A pool robot's brush roller is split into two halves that can turn in opposite directions. Their inner ends need a bearing at the robot's middle. Datum: the roller's axis at the midplane.

- Each half has a bore of 37.1, which begins 2.4 from the midplane and narrows to 36.8 at 14 deep. Its end flange is 54 across.
- The brushes begin 6 from the midplane and sweep a radius of 38.9.
- Above is the chassis's arch, radius 45 about the same axis. It has two screw holes, 15.5 and 25 from the axis toward the robot's middle. The heads of the 4.2 x 16 thread-forming screws seat 47.6 and 43.6 above the axis.
- A stone jammed under the brushes loads either half with up to 45 N at its inner end.
- Speed 110 rpm, in water with sand; no grease.
- 60,000 a year.

Only 12 mm lies between the brushes, and just 4.8 mm between the two roller halves. The support is therefore a thin web, 3.6 mm thick, which leaves 0.6 mm to each half.

A trunnion 36.8 mm across reaches 14 mm into each half. Its draft takes it down to 36.4 mm at the tip, so that it follows the bore's taper with about 0.4 mm of play. At 45 N the bearing pressure is 45/(36.8 x 14) = 0.09 MPa, so plain acetal in water will do. The trunnions are hollow and open right through, which keeps their walls near 2.5 mm.

Where the web meets the arch it widens into a rim 9 mm wide. The rim braces the web against tilting when only one half is loaded, and still clears the brushes by 1.5 mm a side. Two bosses 8.2 mm thick take the screws from above, with about 10 mm of each screw in the plastic, point included. The piece is parted on its middle plane, and one slide cores both screw holes.

CAD program (build123d, mm):

```python
"""Roller support. x points to the robot's middle, y up."""

import math
from build123d import *

CUT = Mode.SUBTRACT
KEEP = Mode.INTERSECT
SIDES = (-1, 1)  # left, right
DRAFT = 0.7  # degrees, on hidden moulded walls
LEAST_DRAFT = 0.55  # in holes and seats
BIG, BIG_SHORT, MIDDLE, SMALL = (4.2, 16, 8, 3.4), (4.2, 13, 8, 3.4), (3.5, 13, 6.6, 2.8), (2.9, 9.5, 5.5, 2.4)
PILOT = {BIG: 3.3, BIG_SHORT: 3.3, MIDDLE: 2.8, SMALL: 2.3}
CORE_X = 2.4
TRUNNION_R = 18.4
TRUNNION_L = 14
SUPPORT_R = 27
ARCH_R = 45
SUPPORT_SCREWS = [(15.5, 47.6), (25, 43.6)]  # toward the middle and above the roller's axis


def shape(points, plane=Plane.XY):
    """A closed sketch on a plane."""
    flat = [Vector(*p[:2]) for p in points]
    stops = []
    for k, p in enumerate(points):
        here, how = flat[k], p[2] if len(p) > 2 else 0
        if how == "arc" or not how:
            stops.append((here, how))
            continue
        back, on = (flat[k - 1] - here).normalized(), (flat[(k + 1) % len(flat)] - here).normalized()
        half = math.acos(back.dot(on)) / 2
        stops += [(here + back * (how / math.tan(half)), 0), (here + (back + on).normalized() * (how / math.sin(half) - how), "arc"), (here + on * (how / math.tan(half)), 0)]
    edges = []
    for k, (here, how) in enumerate(stops):
        (ahead, next_how), behind = stops[(k + 1) % len(stops)], stops[k - 1][0]
        if how:
            edges.append(Edge.make_three_point_arc(behind, here, ahead))
        elif not next_how:
            edges.append(Edge.make_line(here, ahead))
    face = Face(Wire(edges))
    return (face if face.normal_at().Z > 0 else -face).moved(plane.location)


def turned(points):
    """Half a section about z, to revolve."""
    return shape(points, Plane.XZ)


def pin(d, start, end, angle=DRAFT):
    """A round boss or core pin along z that narrows from start to end."""
    tip = d / 2 - abs(end - start) * math.tan(math.radians(angle))
    return Solid.revolve(turned([(0, start), (d / 2, start), (tip, end), (0, end)]), 360, Axis.Z)


def pilot(size, start, end):
    """The cored hole in which a screw forms its thread."""
    return pin(PILOT[size], start, end, LEAST_DRAFT)


def pointing(at, way):
    """The place whose z axis points that way."""
    return Plane(at, x_dir=(1, 0, 0) if abs(way[0]) < 0.5 else (0, 1, 0), z_dir=way).location


def polar(r, degrees):
    return r * math.cos(math.radians(degrees)), r * math.sin(math.radians(degrees))


def fan(r, start, end):
    """An arc about the origin, between two angles."""
    return [polar(r, start), (*polar(r, (start + end) / 2), "arc"), polar(r, end)]


with BuildPart() as support:
    with BuildSketch():
        Circle(SUPPORT_R)
        add(shape([polar(SUPPORT_R - 1, -35), *fan(ARCH_R, 15, 91), polar(SUPPORT_R - 1, 135)]))
    extrude(amount=CORE_X - 0.6, both=True)
    extrude(shape([*fan(ARCH_R, 15, 91), *fan(ARCH_R - 2.5, 91, 15)]), 4.5, both=True)
    for u, seat in SUPPORT_SCREWS:
        with Locations(pointing((u, 0, 0), (0, 1, 0))):
            add(pin(8.2, seat - BIG[1] - 4, ARCH_R, 0))
    Cylinder(SUPPORT_R + 1, 20, mode=CUT)
    Cylinder(ARCH_R, 20, mode=KEEP)
    Cylinder(SUPPORT_R + 1, 2 * CORE_X - 1.2)
    for s in SIDES:
        add(pin(2 * TRUNNION_R, 0, s * (CORE_X + TRUNNION_L)))
        add(pin(2 * TRUNNION_R - 5, s * (CORE_X + TRUNNION_L), 0), mode=CUT)
    for u, seat in SUPPORT_SCREWS:
        with Locations(pointing((u, 0, 0), (0, 1, 0))):
            add(pilot(BIG, seat, seat - BIG[1] - 1.5), mode=CUT)

result = support.part
```
